- Purpose: limit the swing of a balance's weighing lever, up and down, before its thin foil hinges are overstrained.
- Datum: the top of the frame's bed. The bed is 6 mm thick, with an M4 thread through it.
- The lever is 5 mm thick; its underside is 22 mm above the bed at rest. It must move freely by 0.3 mm each way here.
- The lever ends in a fork with a slot 4 mm wide. It is slid on from the side, with this part already in place.
- Force: a push on the pan pulls the lever with 17 N at 7 mm from its pivot. The fork meets the stop at 66 mm: 17 x 7 / 66 = 1.8 N.
- Room about the thread's axis: 5.7 mm to a sensor and 5.8 mm to a magnet's pot. A steel roof begins 4 mm away, 31 mm above the bed; a guide arm passes at 36 mm.
- One per balance, 3,000 a year. The travel should need no adjusting.

One groove stops the lever both ways. It is 5.6 mm wide: the lever's 5 mm and 0.3 mm of play on each side. Its lower edge lies 21.7 mm above the shoulder that seats on the bed. The lathe therefore sets the travel, and nobody adjusts it.

Stainless 303 cuts freely, and it is hardly magnetic, which matters so close to the magnet.

The neck in the groove is 3 mm thick, so the fork slides over it with 0.5 mm on each side. Above and below, the body is 7 mm across and overlaps the 4 mm slot by 1.5 mm on each side. Its 3.5 mm radius stays 2.2 mm clear of the sensor, and its top ends 1.2 mm below the steel roof.

Below the shoulder an M4 thread enters the bed. A 3 mm undercut, 1.5 mm long, ends the thread short of the shoulder, so that it seats flat and the groove's height is true. A slot 1 mm wide across the top takes a screwdriver.

The part in CadQuery (millimetres):

```python
"""Stop screw."""

import cadquery as cq

BED_TOP = 41
LEVER_Z = 63
LEVER_T = 5
STOP_PLAY = 0.3

STOP_GROOVE = (LEVER_Z - STOP_PLAY - BED_TOP, LEVER_Z + LEVER_T + STOP_PLAY - BED_TOP)
STOP_D, STOP_NECK, STOP_THREAD, STOP_H = 7, 3, 6, STOP_GROOVE[1] + 2.5

r, (a, b) = STOP_D / 2, STOP_GROOVE
result = (
    cq.Workplane("XZ")
    .polyline([
        (0, -STOP_THREAD), (1.5, -STOP_THREAD), (2, 0.5 - STOP_THREAD), (2, -1.5), (1.5, -1.5), (1.5, 0), (r, 0),
        (r, a), (STOP_NECK / 2, a), (STOP_NECK / 2, b), (r, b), (r, STOP_H), (0, STOP_H),
    ])
    .close()
    .revolve(360, (0, 0), (0, 1))
    .cut(cq.Workplane("XY", origin=(0, 0, STOP_H)).rect(10, 1).extrude(-1))
)
```
